Drips that land on a hung power rail must not get in where a moulded cap meets the sawn end of the aluminium housing. The gap there is 1.3 mm once the cap is screwed down; with x from the centre plane and heights from the run's underside, the joint to be closed runs along the roof, whose top is at 46, and round a groove in each shoulder, from x = 55.5 to 61.5 with its floor at 41, then down each side to about 35. The cap's edge limits the room: it is at x = 70 up to a height of 40 and slopes in from there to x = 58 at 53.5, while the conductors' openings reach up to 44 between x = −44 and 52. The gap is a recess in the cap's back, from 43 to 49 high along the roof and, outward of x = 52.5 on each side, down to 33; elsewhere the cap bears on the housing. Each rail has two, so 20,000 a year, and they must stay in place on the cap during fitting.

Sawn aluminium against a moulding needs something soft, so I take closed-cell EPDM sponge, 2 mm thick. The 1.3 mm gap squeezes it by 35%, and closed cells do not soak up water. Self-adhesive sheet keeps it on the cap while the cap is pushed home.

It is one flat piece, cut on a steel-rule die, with no joint where water could pass. A strip from 44 to 49 mm high follows the roof. At each end it widens into a leg from x = 52.5 to 69.5 that covers the shoulder groove and runs down to 33. The outer corners follow the cap's slope and stay just inside its edge. All corners have a 1 mm radius, which a bent steel rule can follow.

The model, in CadQuery:

```python
"""Gasket, drawn flat: X from the centre plane, Y the height above the run's underside, Z the thickness.
Closed-cell EPDM sponge, self-adhesive on the cap's side; the housing squeezes it by 35%."""

import cadquery as cq

COLLAR_TOP = 46
COLLAR_WALL = 2
GASKET_T = 2
GASKET_R = 1
GASKET_OUTLINE = [(61.5, 49), (69.5, 40), (69.5, 33), (52.5, 33), (52.5, COLLAR_TOP - COLLAR_WALL)]


def mirrored(half):
    return [(-x, z) for x, z in reversed(half)]


def both_sides(half):
    """A closed outline from its right half."""
    return half + mirrored(half)


gasket = (
    cq.Workplane("XY")
    .polyline(both_sides(GASKET_OUTLINE))
    .close()
    .extrude(GASKET_T)
    .edges("|Z")
    .fillet(GASKET_R)
)

result = gasket
```
